An interlocked switch door needs a release that an electrician can turn from outside with a screwdriver, but that fingers cannot grip. Measured back from the door's outer face along the screw's axis, the door is 1.5 mm thick with a 10.1 mm hole, the catch to be turned is a plate from 5.3 to 7.8 mm with a 7.1 × 9.8 mm opening, and a fixed keeper lies from 8 to 10 mm with a 5.3 mm hole. The screw turns the catch 12.5° anticlockwise against about 0.1 Nm from a spring, takes 29 N toward the door when someone pulls on it, and must not come out; 2,000 a year, for indoor use.

Everything here sits on one axis, so the screw is turned from bar and only its flats and slot are milled. Free-cutting 11SMnPb30 suits that work and is strong enough for 0.1 Nm. It is zinc plated.

The outer end is 9.7 mm in diameter and flush with the door, which leaves nothing to grip. Its slot is 1.5 mm wide and 1.4 mm deep, and runs in line with the flats.

A 14 mm collar behind the door is about 2 mm larger in radius than the hole. It takes the 29 N and keeps the screw from being pulled out. It starts at 1.7 mm, 0.2 mm clear of the sheet, so the screw turns freely.

Two flats 7 mm apart drive the catch. With 0.1 mm of play over flats 6.7 mm long, the screw slips only about 1° before the catch follows. A 5 mm tail, 2.5 mm long, runs in the keeper and holds the inner end on centre.

The model, in CadQuery:

```python
"""Defeat screw. Along z from its slotted face: journal, collar, flats for the catch, journal."""

import cadquery as cq

SHEET = 1.5
PLATE = 2.5
DOOR_GAP = 0.5
DOOR_OUT = -DOOR_GAP - SHEET
DEFEAT_D = 9.7
DEFEAT_FLATS = 7
DEFEAT_SLOT = (1.5, 1.4)
POST_L = 8
CATCH_Y = DOOR_OUT + POST_L - 0.2
DEFEAT_HEAD, DEFEAT_SEAT, DEFEAT_COLLAR, DEFEAT_TAIL = SHEET + 0.2, CATCH_Y - PLATE - DOOR_OUT, 14, 5
STANDING = (True, True, False)


def at_z(z):
    return cq.Workplane("XY", origin=(0, 0, z))


journal = at_z(0).circle(DEFEAT_D / 2).extrude(DEFEAT_SEAT + PLATE)
collar = at_z(DEFEAT_HEAD).circle(DEFEAT_COLLAR / 2).extrude(DEFEAT_SEAT - DEFEAT_HEAD)
tail = at_z(DEFEAT_SEAT + PLATE).circle(DEFEAT_TAIL / 2).extrude(PLATE)
flats = (
    at_z(DEFEAT_SEAT)
    .pushPoints([(hand * (DEFEAT_FLATS / 2 + DEFEAT_D) / 2, 0) for hand in (-1, 1)])
    .rect(DEFEAT_D - DEFEAT_FLATS / 2, 2 * DEFEAT_D)
    .extrude(PLATE)
)
slot = at_z(0).box(DEFEAT_SLOT[0], DEFEAT_D + 1, DEFEAT_SLOT[1], centered=STANDING)

screw = journal.union(collar).union(tail).cut(flats).cut(slot)

result = screw
```
